An indoor robot of 52 kg, 200 a year, needs the plate that joins its groups above wet-mopped floors; its castors carry up to 690 N. In mm from the drive axis's middle (x right, y ahead; points take M5 unless noted), a skirt surrounds it: inside radius 268, flats at x ±247 and y −258, points (±236,±60), (±96,±238); above stand posts, M6, (±112,±85), 10 mm guide ends, (±113.3,±45), and battery straps, (±81,±62). From below come castors at (±156,±178), 44 square, set radially; a battery tray, 132×272, sliding 12 ahead for removal once the plug in the battery's left side, at y −119, is pulled by hand, (±50,164), (±50,−153), (0,−153); a motor driver, 140×62 at y −195, (±85,±22) from its centre; a lidar, 60 square at y 212, M4, (±47,±14); sensors, M3, ±17, each with an 8 mm boss up through the plate, at (±200,±130) turned 15°, (±220,−88) turned 90°, (0,256); 140×46 tyres at x ±170, brakes inboard, then the wheels' suspension carriers, 52 wide at x ±(101 to 126), with the motors' leads, a hose at (78,120) and a 104 mm dock unit at the rear pass through.

Everything meets at one level, so a flat plate does it: S235, 4.76 mm, laser-cut, with threads and guide seats finished in a drill jig. The thickness gives an M5 thread six turns, so parts hung from below need no nuts. Powder coat keeps off the mop water.

The outline stays 1 mm inside the skirt. Battery, driver and lidar each get an opening, so they leave downward; the battery's is 136 × 288 mm, which includes its 12 mm slide. Each wheel has a well of 67 × 152 mm, and a slot 60 mm wide along the drive axis joins the wells to the battery's opening, for the carriers and the motors' leads.

These openings run together across the middle, and the plate is left only 41 mm wide outside each wheel, 36 at a screw hole. Half the castors' load at 200 mm gives at most 345 × 0.2 = 69 N m. At the drive axis, clear of the holes, both strips alone would bear 69,000/313 = 220 MPa. The yield is 235, and a load that leans to one side takes the strip there past it. So the skirt, screwed on at eight points, must share the bending.

The part in FreeCAD (millimetres):

```python
"""Chassis. Battery, motor driver, lidar and hub motors all come out downward through it."""

import math
import FreeCAD as App
import Part
from FreeCAD import Vector

SKIN = 1.52
PLATE = 4.76
CLEAR = {3: 3.4, 4: 4.5, 5: 5.5, 6: 6.6}  # clearance holes by thread


def quad(x, y):
    return [(sx * x, sy * y) for sy in (-1, 1) for sx in (-1, 1)]


def pair(x, y):
    return [(-x, y), (x, y)]


def polar(r, degrees):
    return r * math.cos(math.radians(degrees)), r * math.sin(math.radians(degrees))


def frame(x, y, z, heading):
    return App.Placement(Vector(x, y, z), App.Rotation(Vector(0, 0, 1), heading))


BASE_R, SIDE, REAR = 270, 249, 260  # radius, and the flats from the middle
KINK_R = 3  # inside the creases between arcs and flats
RIM_Z = 90
SHELL_SCREWS = quad(236, 60) + quad(96, 238)
POSTS = quad(112, 85)
DOCK_GAP_W, DOCK_GAP_Y = 110, -230
CASTERS = quad(156, 178)  # their plates stand square to the rim, as far out as it allows
CASTER_HOLES = quad(22, 22)
TRACK = 340
TYRE_R = 70
COVER_FACE = -27
BRAKE_R = 38
BRAKE_L = 16
BRAKE_FACE = COVER_FACE - 1
CARRIER_T, CARRIER_FACE = 25.4, BRAKE_FACE - BRAKE_L
STEM_W = 52
STEM_FILLET = 3.048
GUIDE_X = TRACK / 2 + CARRIER_FACE - CARRIER_T / 2
GUIDE_Y = 45
GUIDE_SPIGOT_D = 10
BATTERY = (130, 270, 145)
TRAY_PLAY = 1
TRAY_W, TRAY_L = BATTERY[0] + 2 * TRAY_PLAY, BATTERY[1] + 2 * TRAY_PLAY
TRAY_SLIDE = 12
TRAY_REAR, TRAY_FRONT = pair(50, -153), pair(50, 164)
TRAY_LOCK = [(0, TRAY_REAR[0][1])]  # a fifth screw, in a round hole, keeps it from sliding
TRAY_SCREWS = TRAY_REAR + TRAY_FRONT
PLUG_Y = -119
PLUG_NOTCH = (84, 38)
STRAP_Y = 62
STRAP_SCREW_X = TRAY_W / 2 + 15
DRIVER_AT = (0, -195)
HATCH_HOLES = quad(85, 22)
HATCH_OPENING = (146, 74)
LIDAR_Y = 212
LIDAR_W = 60
STAND_W = 66
STAND_SCREW_X = 47
SENSOR_HOLES = pair(17, 0)
SENSOR_BOSS_D = 8
DROP_SENSORS = quad(200, 130)
DROP_SPLAY = 15
LOW_RADARS = [(-220, -88, 90), (0, 256, 0), (220, -88, -90)]  # x, y and heading, under the chassis
COLUMN_TURN = -16
DRAIN_AT = polar(143, 73)
HOSE_D = 9


def upright(shape):
    """The edges that run through the thickness."""
    return [e for e in shape.Edges if e.BoundBox.ZLength > PLATE / 2]


def plan(inset):
    """The base's outline, drawn in by inset, as a plate."""
    disc = Part.makeCylinder(BASE_R - inset, PLATE)
    flats = Part.makeBox(2 * (SIDE - inset), 3 * BASE_R, PLATE, Vector(inset - SIDE, inset - REAR, 0))
    plate = disc.common(flats)
    if inset < KINK_R:
        plate = plate.makeFillet(KINK_R + SKIN - inset, upright(plate))
    return plate


def opening(at, w, l, r=0):
    """A cutter for a rectangular opening about a point, with its corners rounded by r."""
    box = Part.makeBox(w, l, PLATE + 2, Vector(at[0] - w / 2, at[1] - l / 2, -1))
    return box.makeFillet(r, upright(box)) if r else box


def spots(places, d):
    """Cutters for round holes of one diameter."""
    return [Part.makeCylinder(d / 2, PLATE + 2, Vector(x, y, -1)) for x, y in places]


def shifted(at, places):
    return [(at[0] + x, at[1] + y) for x, y in places]


def in_plan(frames, places=((0, 0),)):
    """Where the places of each frame lie, seen from above."""
    points = [f.multVec(Vector(x, y, 0)) for f in frames for x, y in places]
    return [(p.x, p.y) for p in points]


CASTER_SEATS = [frame(x, y, 0, math.degrees(math.atan2(y, x))) for x, y in CASTERS]
CASTER_SCREWS = in_plan(CASTER_SEATS, CASTER_HOLES)
DROP_PLACES = [frame(x, y, RIM_Z, math.copysign(DROP_SPLAY, -x * y) + 180 * (y < 0)) for x, y in DROP_SENSORS]
LOW_PLACES = [frame(x, y, RIM_Z, heading) for x, y, heading in LOW_RADARS]
GUIDES = quad(GUIDE_X, GUIDE_Y)
STRAP_SCREWS, STAND_SCREWS = quad(STRAP_SCREW_X, STRAP_Y), shifted((0, LIDAR_Y), quad(STAND_SCREW_X, 14))
SENSOR_SCREWS = in_plan(DROP_PLACES + LOW_PLACES, SENSOR_HOLES)
CHASSIS_TAPS = {5: CASTER_SCREWS + TRAY_SCREWS + TRAY_LOCK + STRAP_SCREWS + shifted(DRIVER_AT, HATCH_HOLES), 4: STAND_SCREWS, 3: SENSOR_SCREWS}


def in_column(places):
    return in_plan([frame(0, 0, 0, COLUMN_TURN)], places)


cutters = [
    opening((0, DOCK_GAP_Y - 30), DOCK_GAP_W, 60, 4),
    opening((0, DRIVER_AT[1] - 4), *HATCH_OPENING, 3),
    opening((0, LIDAR_Y - 7), STAND_W + 8, LIDAR_W + 20, 3),  # with room for its plug
    opening((0, TRAY_SLIDE / 2), TRAY_W + 4, TRAY_L + 4 + TRAY_SLIDE, 2),
    opening((-TRAY_W / 2, PLUG_Y), *PLUG_NOTCH, 5),  # for the fingers that pull the battery's plug
]
cutters += [opening(at, 67, 2 * TYRE_R + 12, 6) for at in pair(TRACK / 2 + 1.5, 0)]
cutters += [opening(at, 2 * BRAKE_L + 2, 2 * BRAKE_R + 4, 3) for at in pair(TRACK / 2 + BRAKE_FACE, 0)]
cutters.append(opening((0, 0), TRACK, STEM_W + 2 * STEM_FILLET + 2))  # for the carriers and the motors' leads
cutters += spots(GUIDES, GUIDE_SPIGOT_D)
cutters += spots(POSTS, CLEAR[6])
cutters += spots(SHELL_SCREWS, CLEAR[5])
cutters += spots(in_plan(DROP_PLACES + LOW_PLACES), SENSOR_BOSS_D + 1)
cutters += spots(in_column([DRAIN_AT]), HOSE_D + 1)
for size, places in CHASSIS_TAPS.items():
    cutters += spots(places, size)

chassis = plan(SKIN + 1).cut(cutters).removeSplitter()

result = chassis
Part.show(result)
```
